The elbow of a small robot arm needs a part that swings on a pitch servo and carries a second servo, which rolls the forearm. The roll axis crosses 40 mm above the pitch axis, the datum. The pitch servo's horn and idler end 24.5 mm either side of centre, with M2.5 threads on 15 mm circles: four at 45° to the upright, and on the horn, which is on the left, two more above and below the axis. The horn has 2.5 mm pin holes 7.5 mm ahead of the axis and 7 mm behind it, the idler a 10 mm pilot. The part swings 180° round the pitch case, which reaches 11 mm behind the axis and 10 mm above and below. The roll servo, 20 mm wide, has its face 18 mm forward, a 19.9 mm horn and M2.5 threads (0, 26) and (±7, 20.5) mm from its axis, and ends 29 mm above it. A bearing housing 35 mm square sits 21 mm forward, with M2.5 screws at (±12, ±14.5) mm. Pitch torque peaks at 5 N m. Make 400 yearly.

Two widths have to meet: 49 mm over horn and idler below, and a narrow servo above. So each side steps inward, from cheeks 55 mm apart outside to flanges 36 mm apart. The step's underside lies 15.5 mm from the axis, because the pitch case's corner reaches √(11² + 10²) = 14.9 mm as the bracket swings round it.

It is milled from solid aluminium 6061-T6, with 3 mm walls to spare the joint weight. It is hollowed from behind, where the roll servo also slides in, then drilled from the front, and each side is cut to its outline. Fillets of 5.2 mm carry the cheeks into the step, and fillets of 7.5 mm carry the flanges into the front wall.

Two dowels pressed into the horn's cheek take the torque: 5 / 0.0145 = 345 N each, or 46 MPa on the wall. Above the horn the cheek is 25.5 mm wide and sees about 15 MPa in its plane.

CAD program (CadQuery, mm):

```python
"""Elbow bracket."""

import math
import cadquery as cq

CLEAR = {2.5: 2.7, 3: 3.4, 4: 4.5, 5: 5.5}
POCKET_R = 3.2  # inside corners that a 6 mm cutter leaves
PIN_PRESS = 0.02


def ring(radius, angles):
    return [(radius * math.cos(math.radians(a)), radius * math.sin(math.radians(a))) for a in angles]


def both(values):
    return [sign * v for v in values for sign in (-1, 1)]


ELBOW_OFFSET = 40
ROLL_SETBACK = 18  # pitch axis to the face of the roll servo
SMALL = {"far": 29, "horn_h": 4.5, "circle": 7.5}
DUAL = {**SMALL, "depth": 40}  # its rear cover takes the idler's pin
SMALL_MOUNT = [(26, 0), (20.5, -7), (20.5, 7)]
HORN_ANGLES = range(45, 360, 90)
SPARE_ANGLES = range(0, 360, 90)
SMALL_HORN_ANGLES = (*HORN_ANGLES, 90, 270)
SMALL_DOWELS = [(SMALL["circle"], 0), (-7, 0)]
IDLER_PILOT_D = 10
YOKE_T, YOKE_W = 3, 36  # wall; width over the flanges beside the roll servo
CHEEK_IN = DUAL["depth"] / 2 + DUAL["horn_h"]
CHEEK_OUT = CHEEK_IN + YOKE_T
EYE_D, HORN_HOLE = 6, 21
ELBOW_FACE = -ROLL_SETBACK - YOKE_T
ELBOW_TOP, ELBOW_SHELF, ELBOW_STEP = ELBOW_OFFSET + SMALL["far"], 30, (15.5, 19)
ELBOW_FLANGE = (-12, -7, 15)  # rear edge of the flange at the top, at the shelf, and below it
ELBOW_BLEND, ELBOW_THROAT, ELBOW_FILLET = 6, 7.5, 5.2  # the throat leads the flanges into the front wall, the fillet the cheeks into the step
ELBOW_CHEEK_LOW, ELBOW_LOBE = -4, 10.5
CARRIER_SCREWS = [(x, y) for x in both([12]) for y in both([14.5])]


def outline(corners):
    """A sketch through corners (u, v) or (u, v, radius)."""
    points = [c[:2] for c in corners]
    sketch = cq.Sketch().polygon([*points, points[0]])
    for u, v, radius in (c for c in corners if len(c) == 3):
        sketch = sketch.vertices(cq.selectors.NearestToPointSelector((u, v, 0))).fillet(radius).reset()
    return sketch


def elbow_section():
    """One side steps out from its flange to reach the horn or the idler."""
    inner, (under, over) = YOKE_W / 2 - YOKE_T, ELBOW_STEP
    low = -ELBOW_LOBE - 1
    side = outline([(inner, over), (inner, under), (CHEEK_IN, under, ELBOW_FILLET), (CHEEK_IN, low),
                    (CHEEK_OUT, low), (CHEEK_OUT, over, YOKE_T)])
    return cq.Workplane("XZ", origin=(0, YOKE_W, 0)).placeSketch(side).extrude(2 * YOKE_W)


def elbow_plan():
    under, rear = ELBOW_STEP[0], ELBOW_FLANGE[2]
    return (
        cq.Workplane("XY")
        .box(YOKE_W, rear - ELBOW_FACE, ELBOW_TOP - under, centered=(True, False, False))
        .translate((0, ELBOW_FACE, under))
        .edges("|Z and <Y")
        .fillet(YOKE_T)
    )


def elbow_flange():
    (top, shelf, rear), knee = ELBOW_FLANGE, ELBOW_STEP[1]
    side = outline([(ELBOW_FACE, knee), (-ELBOW_LOBE, knee, ELBOW_THROAT), (-ELBOW_LOBE, 0), (rear, 0), (rear, ELBOW_SHELF, 1), (shelf, ELBOW_SHELF, ELBOW_BLEND),
                    (top, ELBOW_TOP, 1), (ELBOW_FACE, ELBOW_TOP)])
    return cq.Workplane("YZ", origin=(-YOKE_W, 0, 0)).placeSketch(side).extrude(2 * YOKE_W)


def elbow_cheek():
    """A round lobe about the pitch axis, blended into the lower edge behind it."""
    rear, knee = ELBOW_FLANGE[2], ELBOW_STEP[1]
    reach = ELBOW_LOBE + POCKET_R
    v = ELBOW_CHEEK_LOW - POCKET_R  # centre of the blend
    u = math.sqrt(reach**2 - v**2)
    return (
        cq.Workplane("YZ")
        .moveTo(-ELBOW_LOBE, knee)
        .lineTo(-ELBOW_LOBE, 0)
        .threePointArc((0, -ELBOW_LOBE), (u * ELBOW_LOBE / reach, v * ELBOW_LOBE / reach))
        .tangentArcPoint((u, ELBOW_CHEEK_LOW), relative=False)
        .lineTo(rear - 1, ELBOW_CHEEK_LOW)
        .tangentArcPoint((rear, ELBOW_CHEEK_LOW + 1), relative=False)
        .lineTo(rear, knee)
        .close()
        .extrude(CHEEK_OUT)
    )


def cheek_plane(side):
    """The outside of a cheek, seen from its horn or idler."""
    return cq.Workplane(cq.Plane(origin=(side * CHEEK_OUT, 0, 0), xDir=(0, -side, 0), normal=(side, 0, 0)))


cheek = elbow_section().intersect(elbow_cheek())
channel = (
    cq.Workplane("XY")
    .box(YOKE_W - 2 * YOKE_T, YOKE_W + ROLL_SETBACK, ELBOW_TOP, centered=(True, False, False))
    .translate((0, -ROLL_SETBACK, 0))
)
bracket = elbow_plan().intersect(elbow_flange()).cut(channel).union(cheek).union(cheek.mirror("YZ"))

# The front: horn, servo screws, screws of the bearing housing
bracket = (
    bracket.copyWorkplane(cq.Workplane("XZ", origin=(0, ELBOW_FACE, ELBOW_OFFSET)))
    .pushPoints([(0, 0)])
    .hole(HORN_HOLE, YOKE_T)
    .pushPoints([(y, x) for x, y in SMALL_MOUNT])
    .hole(CLEAR[2.5], YOKE_T)
    .pushPoints(CARRIER_SCREWS)
    .hole(2.5, YOKE_T + 1)
    .pushPoints([(0, 0)])
    .hole(29, 0.5)  # clears the turning ring of the roll bearing
)

# The horn's cheek, with dowels
bracket = (
    bracket.copyWorkplane(cheek_plane(1))
    .pushPoints(ring(SMALL["circle"], SMALL_HORN_ANGLES))
    .hole(CLEAR[2.5], YOKE_T)
    .pushPoints(SMALL_DOWELS)
    .hole(2.5 - PIN_PRESS, YOKE_T)
    .pushPoints([(0, 0)])
    .hole(EYE_D, YOKE_T)
)

# The idler's opposite, with spare holes
bracket = (
    bracket.copyWorkplane(cheek_plane(-1))
    .pushPoints(ring(SMALL["circle"], [*HORN_ANGLES, *SPARE_ANGLES]))
    .hole(CLEAR[2.5], YOKE_T)
    .pushPoints([(0, 0)])
    .hole(IDLER_PILOT_D, YOKE_T)
)

result = bracket
```
